A motor frame has cooling fins in its four corners, and the air must stay between them from front to rear. Design the cover for one side; it closes two corners, and an identical one serves the opposite side.

Datum: the frame's front end on the shaft axis, z rearward, x to the side. The frame is 459 long. It offers flat seats at x = 131 with M5 threads, 10 deep, at y = ±57 and z = 57, 237 and 417. The fin tips reach 123 from the axis in both x and y. Above and below, the air space ends at rails whose outer sides are at x = 70 and whose tops are at y = ±130. Nothing may stand more than 160 from the axis, screw heads included. Both ends stay open for air. Spray, paper dust and knocks in handling are usual. 800 a year.

Two corners and the side between them unfold into one flat blank, so this is a laser-cut sheet with two bends. 5052-H32 bends without cracking at an inside radius of 4 mm, and dark anodising protects it.

The channel is 268 mm over its outside and 454 long. Its inner faces are 131 from the axis: the back lies flat on the frame's seats, and the arms lie 1 mm further out than the rails' tops. They end at x = 70.5, just beside the rails, so only a slit of about 1.6 mm stays open along each. About 8 mm stays free over the fin tips.

At 3 mm the sheet takes knocks and still brings the outside to only 134 mm, which leaves ample room for screw heads within 160. Six plain 6 mm holes give the M5 screws half a millimetre each way for the tolerance of the bends. The part is symmetrical, so it fits either side.

The part in CadQuery (millimetres):

```python
"""Shroud. A channel over one side, which closes the fins of two corners into air ducts.

Here z = 0 is the shroud's front edge, 10 behind the frame's front end; its rear edge stands 5 past the frame's rear end.
"""

import cadquery as cq

TIE_ACROSS = 57
SHROUD_L = 454
SHROUD_HALF = 134
SHROUD_EDGE = 70.5
SHROUD_T = 3
SHROUD_BEND = 4
SHROUD_HOLE = 6
SHROUD_SCREW_PITCH = 180
SIDE_RAIL = SHROUD_HALF - SHROUD_T
SHROUD_HOLES = [(y, SHROUD_L / 2 + k * SHROUD_SCREW_PITCH) for y in (-TIE_ACROSS, TIE_ACROSS) for k in (-1, 0, 1)]


def block(half, bend):
    return (
        cq.Workplane("XY", origin=(SHROUD_EDGE, 0, 0))
        .box(half - SHROUD_EDGE, 2 * half, SHROUD_L, centered=(False, True, False))
        .edges("|Z and >X")
        .fillet(bend)
    )


holes = (
    cq.Workplane("YZ", origin=(SIDE_RAIL, 0, 0))
    .pushPoints(SHROUD_HOLES)
    .circle(SHROUD_HOLE / 2)
    .extrude(SHROUD_T)
)

result = block(SHROUD_HALF, SHROUD_BEND + SHROUD_T).cut(block(SIDE_RAIL, SHROUD_BEND)).cut(holes)
```
